Four plug contacts and the N terminal of a surge protective device share one neutral conductor. Positions are (right, up) in mm from the middle of the rail's face; depths count forward from that face.

1. Bronze contacts, 7.6 wide and 5.6 high, stand on it at (-26.7, -17.5), (-8.9, -17.5), (8.9, -17.5) and (26.7, 17.5).
2. It lies on a plate at depth 2.
3. It keeps 5.5 of air to two other links on that plate. One fills 5.1 to 12.7 right, from 11 upwards; the other 22.9 to 30.5 right, from -11 downwards.
4. At (26.7, 34.5) a wire is clamped on it at depth 11.5. The clamp's cage, 8 wide inside, passes round it. Prongs back it from depth 10.3, with 9.3 of height between them. A screwdriver pushes with 80 N.
5. The roof is 40.4 up. A wire enters by a 7.9 x 7.9 opening in it, from depth 11.5 forwards, and no finger may touch the conductor through it.
6. The fuse lets through 140,000 A²s.
7. Damp rooms; 50,000 a year.

Three contacts lie low and the fourth lies high on the right, with two foreign links in the way. A straight run to the right would meet the lower link. So the bar runs along the three low contacts, climbs at the third, crosses at the rail's middle height and rises to the terminal. The crossing is 7.6 mm wide and ends 3.8 mm above and below the middle. That leaves 11 - 3.8 = 7.2 mm to each link; moving it up or down would shorten one of the gaps.

I stamp it in one piece from 1.2 mm copper, so no joint lies between the contacts, and tin it. Two bends bring its end forward as the terminal's tongue. Under the screwdriver the tongue sees 80 x 9.3 / 4 / 1.82 = 102 MPa, which half-hard copper stands. The fuse's let-through warms the 9.1 mm² section by about 0.005 x 140,000 / 9.1² = 8 K. The tongue's tip has a shallow hollow, which keeps it further from a finger that slants in by the wire's opening.

CAD program (FreeCAD, mm):

```python
"""Neutral bar."""

import FreeCAD as App
import Part
from FreeCAD import Vector
import math

PITCH = 17.8
POLES = [(i - 1.5) * PITCH for i in range(4)]  # L1, L2, L3, N
PLATE_T = 2
TONGUE_Y = -11.5
TONGUE_TOP = 40.2
LINK_W = 7.6
LINK_T = 1.2
LINK_R = 1.5
BED_TOP = 23.7
SCALLOP_D, SCALLOP_UP = 7, 2.4  # it keeps the tongue's tip from a slanted finger
LINK_PATH = [(-PLATE_T - LINK_T / 2, 11), (-PLATE_T - LINK_T / 2, 26), (TONGUE_Y + LINK_T / 2, 26), (TONGUE_Y + LINK_T / 2, TONGUE_TOP)]
TONGUE_BACK = TONGUE_Y + LINK_T
BLADE_Z = 17.5


def rounded(corners):
    """Face inside square corners, each given as (point, radius)."""
    edges = []
    points = [p for p, r in corners]
    last_p, last_r = corners[-1]
    start = last_p + (points[0] - last_p).normalize() * last_r
    for i, (p, r) in enumerate(corners):
        u = (points[i - 1] - p).normalize()
        v = (points[(i + 1) % len(points)] - p).normalize()
        edges.append(Part.LineSegment(start, p + u * r).toShape())
        start = p + v * r
        if r:
            middle = p + (u + v) * (r * (1 - math.sqrt(0.5)))
            edges.append(Part.Arc(p + u * r, middle, start).toShape())
    return Part.Face(Part.Wire(edges))


def bent(x, path, t, r):
    """Section at x of a strip of thickness t along a square-cornered centre line (y, z), with inside radius r."""
    points = [Vector(x, y, z) for y, z in path]
    runs = [(b - a).normalize() for a, b in zip(points, points[1:])]
    normals = [Vector(1, 0, 0).cross(d) for d in runs]
    sides = []
    for s in (1, -1):
        side = [(points[0] + normals[0] * (s * t / 2), 0)]
        for i in range(1, len(runs)):
            inside = s * normals[i - 1].dot(runs[i]) > 0
            corner = points[i] + (normals[i - 1] + normals[i]) * (s * t / 2)
            side.append((corner, r if inside else r + t))
        side.append((points[-1] + normals[-1] * (s * t / 2), 0))
        sides.append(side)
    return rounded(sides[0] + sides[1][::-1])


def bar_foot():
    """The neutral bar's run: along the three low contacts, then up to the N pole."""
    w = LINK_W / 2
    outline = [
        (POLES[0] - w, -BLADE_Z - w, 1),
        (POLES[2] + w, -BLADE_Z - w, 1),
        (POLES[2] + w, -w, 1),
        (POLES[3] + w, -w, 1),
        (POLES[3] + w, BED_TOP, 0),
        (POLES[3] - w, BED_TOP, 0),
        (POLES[3] - w, w, 1),
        (POLES[2] - w, w, 1),
        (POLES[2] - w, -BLADE_Z + w, 1),
        (POLES[0] - w, -BLADE_Z + w, 1),
    ]
    return rounded([(Vector(x, -PLATE_T, z), r) for x, z, r in outline])


foot = bar_foot().extrude(Vector(0, -LINK_T, 0))
link = bent(POLES[3] - LINK_W / 2, LINK_PATH, LINK_T, LINK_R).extrude(Vector(LINK_W, 0, 0))
scallop = Part.makeCylinder(
    SCALLOP_D / 2, LINK_T, Vector(POLES[3], TONGUE_BACK, TONGUE_TOP + SCALLOP_UP), Vector(0, -1, 0)
)

result = foot.fuse(link).removeSplitter().cut(scallop)
Part.show(result)
```
